This is the moving half of one side of an overbed table: a vertical leg that slides in a fixed upright, and a horizontal arm that carries the top. The arm's axis travels from 591 to 891 mm above the floor; the leg passes a 22.4 mm guide whose top is at 540 mm, is clamped at 493 mm, and at its lowest rests through a 4 mm foot piece on a stop at 117 mm. Holders under the top grip the arm at 117 and 473 mm from the leg's axis, with a 9 mm snap button below the arm 14.25 mm to either side of the outer one, and a 6 mm catch stands out of the leg's back 22.5 mm above its end. The worst load is 90 N at 600 mm plus 5 N m of dead weight, bends can't be tighter than two diameters, and 20,000 are needed a year.

A single bend turns leg into arm, so there is no joint where the moment is greatest. That moment is 90 N × 0.6 m + 5 = 59 N m. In 22 × 1.5 mm mild steel tube, with 464 mm³ of section modulus, it gives 127 MPa at the guide against a yield of 235. Clamping adds bending below that, which the 1.5 mm wall has to cover.

The leg is 470 mm long, from the arm's axis at 591 mm to the foot piece at 121 mm. The bend's radius is 55 mm, 2.5 diameters. At the lowest setting it begins only 4 mm inside the guide; a much larger radius would wedge there.

The arm runs 508 mm, past the outer button. Button holes are 9.2 mm, in its underside only, and the catch's is 6.2 mm, in the leg's back. The ends are deburred and left open so that the plating bath drains. Nickel-chrome gives a smooth sliding surface that wipes clean.

CAD program (CadQuery, mm):

```python
"""Inner tube. Leg down -z and arm along -x; their axes meet at the origin."""

import cadquery as cq

DEBURR = 0.4  # on the outer edges of the tube's ends
INNER_D = 22
INNER_WALL = 1.5  # bears the clamp, and a hand on the top's free end
ARM_L = 508
ELBOW_R = 55
LEG_L = 470  # from the arm's axis down to the foot piece
TOP_X = -295
CLIP_PITCH = 356
CLIP_X = (TOP_X - CLIP_PITCH / 2, TOP_X + CLIP_PITCH / 2)
BUTTON_D = 9
BUTTON_PITCH = 28.5
BUTTON_PLAY = 0.2
BUTTON_X = (CLIP_X[0] - BUTTON_PITCH / 2, CLIP_X[0] + BUTTON_PITCH / 2)
CATCH_Z = 22.5 - LEG_L  # from the arm's axis
CATCH_D = 6


def rims(tube):
    """The outer edges of a tube's two ends."""
    return [edge for end in tube.faces("<X or <Z").vals() for edge in end.outerWire().Edges()]


path = (
    cq.Workplane("XZ")
    .moveTo(-ARM_L, 0)
    .lineTo(-ELBOW_R, 0)
    .tangentArcPoint((0, -ELBOW_R), relative=False)
    .lineTo(0, -LEG_L)
)
tube = (
    cq.Workplane("YZ", origin=(-ARM_L, 0, 0))
    .circle(INNER_D / 2)
    .circle(INNER_D / 2 - INNER_WALL)
    .sweep(path)
)
tube = tube.newObject(rims(tube)).chamfer(DEBURR)

buttons = (
    cq.Workplane("XY")
    .pushPoints([(x, 0) for x in BUTTON_X])
    .circle((BUTTON_D + BUTTON_PLAY) / 2)
    .extrude(-INNER_D)
)
catch = (
    cq.Workplane("YZ")
    .center(0, CATCH_Z)
    .circle((CATCH_D + BUTTON_PLAY) / 2)
    .extrude(INNER_D)
)

result = tube.cut(buttons).cut(catch)
```
